Inside a vacuum capacitor's air-filled bellows, this part carries the tuning nut's thrust bearing, 18 x 5.5 mm, with 141 N in use and 650 N in a stall, and takes 13 W from the bellows. From the end plate's underside, height 0, the plate has a 29.91 mm bore and a 32 mm seat from 7.5 to 9.5 mm, where a sleeve with a 22 mm bore begins; the bellows, 29.93 mm inside, has its neck from −2 to 0 and folds below, down to a moving plate that rises to −47.5 mm. A 15.98 mm guide tube slides on the axis, running on a brittle pin that the drive must not bend; its screw, 8 mm with a 15 mm collar, must stop at −14.5 mm, and the bearing sits at −11.5 mm. Air must pass from bellows to sleeve; joints see 800 °C; 3,000 a year.

Heat decides the material and the shape. A copper core, 29.3 mm across, stands 0.31 mm inside the folds over 45 mm of length. Across that air 13 W needs 13 x 0.00031 / (0.03 x 0.0042) = 32 K or more. The core ends at −47 mm, 0.5 mm clear of the moving plate. Oxygen-free copper also brazes well, and turning keeps all the diameters on one axis.

Above the core a 29.87 mm band fits the bellows' neck and the end plate, and a 31.5 mm rim hangs in the plate's seat. A 21.96 mm tube centres the sleeve.

Inside, a 3 mm ledge with an 11 mm hole carries the bearing and stops the collar from below. Even 650 N shears it with only 4 MPa. The bearing's seat is 18.5 mm, so it can float 0.25 mm each way and won't push the screw sideways.

A 2 mm side hole just above the bearing lets the bellows breathe.

The part in FreeCAD (millimetres):

```python
"""Bearing support, drawn upward from the core's lower end, which lies at -47 mm in the brief.

BODY_H, SUPPORT_TOP and the sizes that end in _Z are heights over the capacitor's foot, 86.5 mm below the brief's height 0.
"""

import FreeCAD as App
import Part
from FreeCAD import Vector

BRAZE_GAP = 0.06
SLIP = 0.04
LEAD_IN = 0.5
BODY_H = 98
STEP_Z = 85
WALL = 1.5
SEAT_Z = 7.7
END_Z = STEP_Z + WALL
OVERLAP = 8.7
CUP_H = 13
CARRIER_T = 3
CARRIER_Z = SEAT_Z + 2 * CUP_H - OVERLAP
STEM_D = 16
GUIDE_Z = 20
GUIDE_L = 41
PITCH = 0.75
TURNS = 12
STROKE = PITCH * TURNS
SCREW_Z = GUIDE_Z + GUIDE_L
COLLAR_T = 2
BELLOWS_BORE = 30
PLATING = 0.036
CUFF_D, CUFF_H = round(BELLOWS_BORE - 2 * PLATING - BRAZE_GAP, 2), 2  # band for the bellows' plated neck
BELLOWS_Z = CARRIER_Z + CARRIER_T
CORE_D, CORE_BORE, CORE_Z = BELLOWS_BORE - 0.7, STEM_D + 0.1, BELLOWS_Z + CUFF_H + STROKE + 0.5
LEDGE_Z = SCREW_Z + COLLAR_T + STROKE
LEDGE_T, LEDGE_HOLE = 3, 11  # a grease needle passes beside the screw
SUPPORT_D, SUPPORT_TOP, VENT_D, VENT_Z = 22, 108, 2, 82
RIM_D = 31.5
RIM_T = 2
RECESS_T = 2
SUPPORT_L, LEDGE_H, RIM_H = SUPPORT_TOP - CORE_Z, LEDGE_Z - CORE_Z, BODY_H - RECESS_T - CORE_Z
CORE_L = END_Z - CUFF_H - CORE_Z
THRUST_D = 18
THRUST_SEAT = THRUST_D + 0.5  # it floats, so that the nut can't bend the ceramic pin

# Half section as (diameter, height): up the outside, then down the bore
section = [
    (CORE_BORE + 2 * LEAD_IN, 0),
    (CORE_D - 2 * LEAD_IN, 0),
    (CORE_D, LEAD_IN),
    (CORE_D, CORE_L - LEAD_IN),
    (CUFF_D, CORE_L),
    (CUFF_D, RIM_H - RIM_T),
    (RIM_D, RIM_H - RIM_T),
    (RIM_D, RIM_H),
    (SUPPORT_D - SLIP, RIM_H),
    (SUPPORT_D - SLIP, SUPPORT_L - LEAD_IN),
    (SUPPORT_D - SLIP - 2 * LEAD_IN, SUPPORT_L),
    (THRUST_SEAT, SUPPORT_L),
    (THRUST_SEAT, LEDGE_H + LEDGE_T),
    (LEDGE_HOLE, LEDGE_H + LEDGE_T),
    (LEDGE_HOLE, LEDGE_H),
    (CORE_BORE, LEDGE_H),
    (CORE_BORE, LEAD_IN),
]
points = [Vector(d / 2, 0, z) for d, z in section]
profile = Part.Face(Part.makePolygon(points + points[:1]))
body = profile.revolve(Vector(0, 0, 0), Vector(0, 0, 1), 360)

vent = Part.makeCylinder(VENT_D / 2, CORE_D, Vector(0, 0, VENT_Z - CORE_Z), Vector(0, 1, 0))

result = body.cut(vent)
Part.show(result)
```
